- Right wall of a sweeping head's roller chamber; it also carries the wheel axle. Datum: x ahead of that axle, z from the floor.
- Axle: 25 mm, at z 65, held for good.
- Rollers at x 197 and 479, z 107, with 25 mm shafts. Their bearings bolt on outside and must go down 20 mm as the bristles wear.
- Bearing screws, M6, from each roller's centre: rear (±59, ±34), front (±34, ±34). Two more at +72 mm height, in line with these, hold the nut bars inside.
- Motor plate: M6 threads at x 306 and 370, z 178 and 215.
- Rubber skirt: M5 threads at z 23, x 117, 261, 405 and 549.
- The roof lies at z 237 and ends at x 652. Below z 88 the chamber's front stands at x 605. The hood's tail is at x -26.
- Thresholds of 10 mm pass beneath. Wet grit.

This wall locates the rollers, a roller's drive and the wheel axle, so it is one plate with every hole cut in the same laser run. It is 3 mm 304, because wet grit would soon scour paint off.

Wear decides the slots. Each roller's shaft passes a slot 26 mm wide, and each screw of the bearings and nut bars one of 6.6 mm. All allow 20 mm of travel, from the new roller's height downward, so bearing and nut bar go down together. The two rollers have different screw patterns, since one bearing has a wide plate here and the other a small housing.

The threads for motor plate and skirt stay put, so their holes are round and take pressed-in nuts. The wall runs back past the rear roller to the hood's tail, and holds the axle in a 25.2 mm hole for welding. Its lower edge stands at 14 mm, clear of thresholds, and the front corner is cut back below z 88.

The model, in CadQuery:

```python
"""Chamber side right.

Here x runs toward the rear, and the wheel axle lies at x -234; z runs up from the floor.
"""

import cadquery as cq

SIDES = (-1, 1)
CLEAR = {3: 3.4, 4: 4.5, 5: 5.5, 6: 6.6, 8: 9, 10: 11, 16: 17.5}  # ISO 273 clearance holes
WELD_FIT = 0.2  # play of a boss in the plate that it is welded into
CLINCH = {4: (5.4, 7.9, 2), 5: (6.4, 8.7, 2), 6: (8.7, 11, 4)}  # self-clinching nuts: hole, body, height
HEAD_REAR = -206
CHIN_Z = 88
CHIN_X = -839
CHIN_R = 25
HOOD_T = 2
HEAD_WHEEL_D = 130
HEAD_AXLE = (-234, HEAD_WHEEL_D / 2)
BAR_D = 25
CHAMBER_X = (-886, -305)
CHAMBER_Z = (14, 237)
CHAMBER_T = 3
ROLLER_X = (-713, -431)
ROLLER_D = 220
ROLLER_PRESS, ROLLER_WEAR = 3, 20  # the bristles press the floor so far; the bearings go down in slots as they wear
ROLLER_Z = ROLLER_D / 2 - ROLLER_PRESS
ROLLER_HOLE = 26
PLATE_SCREW = 59
IDLER_SCREW = 34
NUT_BAR_SCREW = 72  # a third screw, clear of the housing, keeps the bar on the wall
PLATE_HOLES, IDLER_HOLES = [[(s * x, k * IDLER_SCREW) for s in SIDES for k in SIDES] for x in (PLATE_SCREW, IDLER_SCREW)]
DRIVE_X = sum(ROLLER_X) / 2
DRIVE_Z = 387
DRIVE_SLOTS = [(x, z - DRIVE_Z) for x in (-32, 32) for z in (178, 215)]
SKIRT_Z = 23
SKIRT_X = -567
SKIRT_SCREWS = (-216, -72, 72, 216)

driven = 1

slot_z = ROLLER_Z - ROLLER_WEAR / 2
screw_slots = [
    (x + u, slot_z + v)
    for x, holes in ((ROLLER_X[driven], PLATE_HOLES), (ROLLER_X[1 - driven], IDLER_HOLES))
    for u, v in holes + [(u, NUT_BAR_SCREW) for u, _ in holes[::2]]
]

result = (
    cq.Workplane("XZ")
    .polyline([
        (CHAMBER_X[0], CHIN_Z),
        (CHIN_X, CHIN_Z),
        (CHIN_X, CHAMBER_Z[0]),
        (HEAD_REAR - HOOD_T, CHAMBER_Z[0]),
        (HEAD_REAR - HOOD_T, CHAMBER_Z[1]),
        (CHAMBER_X[0], CHAMBER_Z[1]),
    ])
    .close()
    .pushPoints([HEAD_AXLE])
    .circle((BAR_D + WELD_FIT) / 2)
    .pushPoints([(x, slot_z) for x in ROLLER_X])
    .slot2D(ROLLER_WEAR + ROLLER_HOLE, ROLLER_HOLE, 90)
    .pushPoints(screw_slots)
    .slot2D(ROLLER_WEAR + CLEAR[6], CLEAR[6], 90)
    .pushPoints([(DRIVE_X + x, DRIVE_Z + z) for x, z in DRIVE_SLOTS])
    .circle(CLINCH[6][0] / 2)
    .pushPoints([(SKIRT_X + x, SKIRT_Z) for x in SKIRT_SCREWS])
    .circle(CLINCH[5][0] / 2)
    .extrude(CHAMBER_T / 2, both=True)
)

for x, z, radius in (
    (CHIN_X, CHIN_Z, CHIN_R),
    (CHIN_X, CHAMBER_Z[0], 5),
    (HEAD_REAR - HOOD_T, CHAMBER_Z[0], 35),
    (CHAMBER_X[0], CHAMBER_Z[1], 4),
):
    result = result.edges("|Y").edges(cq.selectors.NearestToPointSelector((x, 0, z))).fillet(radius)
```
